The plate closes the rear of a 53 mm motor, holds the rotor's rear bearing and carries the encoder. Rear face z = 0, plus outward; 0 degrees is +x.
- Housing: 50.1 mm bore, ends at z = -1.
- Bearing 6 x 19 x 6, z = -7.9 to -1.9, with a wave washer behind it in a 0.7 mm gap. The outer ring must slide.
- Phase board: rear face at z = -7.9, 29.5 mm bore.
- Four M2.5 tie screws pass through, on a 44 mm circle from 45 degrees.
- Two 2.2 mm stator pegs, radius 22, at 15 and 195 degrees.
- Cap: two M2.5 screws on a 32.5 mm circle at 27 and 207 degrees.
- Encoder base: 21.5 mm bore, to be centred; two M2 screws, radius 13.6, at -25 and 155 degrees.
- Encoder hub: 12 mm across, turns with the shaft, from z = 0 outward; the plate must clear it.
- Three power leads, 1.75 mm, at y = -21, x = -6.9 to -1.7, leave downward through a rubber grommet 18 mm wide.

The spring gives 20 N. Yearly: 1,500.

The bearing has to run true to the housing, so I turn the plate from 6061-T6 and cut spigot and bearing seat in one chucking. The rear face, holes and lead slot follow.

The plate is 5 mm thick, which gives the small screws their thread. A 50.07 mm spigot, 4 mm long, centres it, and a 1 mm rim rests on the housing.

The bearing is longer than the plate is thick, so its seat runs on into a 24 mm boss. That passes through the phase board's bore with 2.75 mm to spare all round. The seat is 19.02 mm, so the outer ring slides under the washer as the shell warms. A lip 1.8 mm thick, bored to 14 mm, backs the washer.

On the rear face a pilot of 21.3 mm, 0.6 mm high, centres the encoder base. The lead slot is 18 mm wide, starts 18.8 mm below the axis and is open at the rim, so the leads can be laid in sideways and turn down at once.

The part in CadQuery (millimetres):

```python
"""End plate. Its origin lies in its rear face."""

import math
import cadquery as cq

EDGE = 0.3
SLIP = 0.03
BOND = 0.05
CLEARANCE = {2: 2.4, 2.5: 2.9, 3: 3.4, 4: 4.5, 5: 5.5}      # ISO 273 medium
MOTOR_D = 53
PLATE_RIM = 1
PLATE_T = 5
BOSS_D = 24
BOSS_L = 4.5
REAR_LIP = 1.2
REAR_LIP_D = 14
TIE_PCD, TIES, TIE_FIRST, TIE_SCREW = 44, 4, 45, 2.5
REAR_SEAT_D = 19.02
STATOR_D = 50
STATOR_TURN = 15
STATOR_SEAT_D = STATOR_D + 2 * BOND         # epoxy
PEG_R = 22
GUIDE_HOLE = 2.4
SLOT_W = 18
SLOT_Y = -18.8
SLOT_CORNER = 1.6
BASE_PILOT_D = 21.3
BASE_PILOT = 0.6
BASE_TURN = -25
BASE_SCREW = 2
BASE_SCREW_R = 13.6
CAP_PCD, CAP_TURN, CAP_SCREW = 32.5, 27, 2.5


def polar(radius, angle):
    return radius * math.cos(math.radians(angle)), radius * math.sin(math.radians(angle))


def circle_of(radius, count, first=0):
    return [polar(radius, first + k * 360 / count) for k in range(count)]


TIE_HOLES = circle_of(TIE_PCD / 2, TIES, TIE_FIRST)
GUIDE_HOLES = circle_of(PEG_R, 2, STATOR_TURN)
CAP_HOLES = circle_of(CAP_PCD / 2, 2, CAP_TURN)
BASE_HOLES = circle_of(BASE_SCREW_R, 2, BASE_TURN)


def half_section(*corners):
    """The section of a turned piece, from (diameter, z) corners."""
    return cq.Workplane("XZ").polyline([(d / 2, z) for d, z in corners]).close()


def rims(part, *places):
    """The round edges about the axis at these (diameter, z)."""
    return part.edges("%CIRCLE").filter(
        lambda e: any(abs(2 * e.radius() - d) < 1e-3 and (e.Center() - cq.Vector(0, 0, z)).Length < 1e-3
                      for d, z in places))


def lead_slot():
    return (
        cq.Workplane("XY")
        .box(SLOT_W, SLOT_W, PLATE_T, centered=(True, False, False))
        .translate((0, SLOT_Y - SLOT_W, -PLATE_T))
        .edges("|Z").fillet(SLOT_CORNER)
    )


spigot, seat, nose, pilot = STATOR_SEAT_D - SLIP, REAR_SEAT_D, -PLATE_T - BOSS_L, BASE_PILOT_D
plate = half_section((seat, nose), (BOSS_D, nose), (BOSS_D, -PLATE_T), (spigot, -PLATE_T), (spigot, -PLATE_RIM),
                     (MOTOR_D, -PLATE_RIM), (MOTOR_D, 0), (pilot, 0), (pilot, BASE_PILOT), (REAR_LIP_D, BASE_PILOT),
                     (REAR_LIP_D, -REAR_LIP), (seat, -REAR_LIP)).revolve(360, (0, 0, 0), (0, 1, 0))
plate = rims(plate, (seat, nose), (BOSS_D, nose), (spigot, -PLATE_T), (pilot, BASE_PILOT)).chamfer(EDGE)
plate = (
    plate.cut(lead_slot())
    .copyWorkplane(cq.Workplane("XY", origin=(0, 0, BASE_PILOT)))
    .pushPoints(TIE_HOLES).hole(CLEARANCE[TIE_SCREW])
    .pushPoints(GUIDE_HOLES).hole(GUIDE_HOLE)
    .pushPoints(CAP_HOLES).hole(CAP_SCREW)
    .pushPoints(BASE_HOLES).hole(BASE_SCREW)
)

result = plate
```
